If the controller fails, something solid must stop the welding arm's first axis. Two identical pins do it: one in the fixed base, one in the turning part below it, both on a radius of 152 mm from the vertical axis. At mid-travel they are opposite each other. The arm works to 170° each way and must be stopped within 2° beyond that. The two castings face each other across a 58 mm gap; each can take a reamed hole up to 40 mm deep in a boss at least 50 mm wide.

The drive's peak of 2,450 N m must not bend the pins. A full-speed crash, about 1,100 J, may, but the castings must survive and the pins be renewable. The base's pin hangs mouth-down over the work and may never drop out. 80 a year.

The angle limits the diameter. Two 24 mm pins on a 152 mm radius touch 9.1° before they would coincide, which is at 170.9°.

At 90 mm long and sunk 36 mm, each pin stands 54 mm out, stops 4 mm short of the opposite casting and overlaps the other pin by 50 mm. The drive's peak is 16.1 kN at that radius (2,450 / 0.152). Acting 29 mm from the root, it gives 344 N/mm², right at the yield of S355 in this size. There is no margin, and I accept that for a part meant to yield first.

In a crash soft steel bends where hardened steel could snap. Each pin yields fully at about 0.8 kN m (24³ / 6 × 345), so 1,100 J bends both by roughly 40°; that is to be tested. Meanwhile the arm runs on by about 40 mm (2 × 29 mm × 0.69 rad), which is 15° at this radius, and stops near 186°. So the pins keep the 2° against the drive's push, but miss it by about 14° in a full-speed crash. A stouter pin is no answer: stopping 1,100 J in the 1.1° that are left takes some 390 kN, where these yield at 27 kN. Even the whole 2° would take 207 kN (1,100 J over 5.3 mm), so no pin on this radius meets the brief in a crash.

That leaves a choice for the lead engineer: let a crash run on to about 186°, or give up 14° of working travel each way and have the stops meet that much sooner. I advise the first, and the pins are drawn for it. It asks the designer of the arm's cables for enough slack to turn 190° each way, and the designer of the guarded space for a full circle round the axis, as the two swings then overlap. The pins are not to be made before the choice is taken and, if it is the first, both layouts allow for it.

The pin is turned from normalised bar over its whole length, 0.055 mm over its reamed hole, and pressed in, so the hanging one stays put. A 1 mm chamfer on both ends starts it. It is left soft and blackened.

The model, in build123d:

```python
"""J1 stop pin."""

from build123d import *

J1_PIN = (24, 90)
J1_PIN_PRESS = 0.055  # u7 in H7, as the pins hang overhead
LEAD_IN = 0.5


def disc(d, start, end, on=Plane.XY, at=(0, 0), mode=Mode.ADD):
    return discs(d, start, end, [at], on, mode)


def discs(d, start, end, spots, on=Plane.XY, mode=Mode.ADD):
    return add([Solid.make_cylinder(d / 2, abs(end - start), Plane(on.location * Pos(*spot, min(start, end)))) for spot in spots], mode=mode)


d, length = J1_PIN
with BuildPart() as pin:
    disc(d + J1_PIN_PRESS, 0, length)
    chamfer(pin.edges().filter_by(GeomType.CIRCLE), 2 * LEAD_IN)

result = pin.part
```
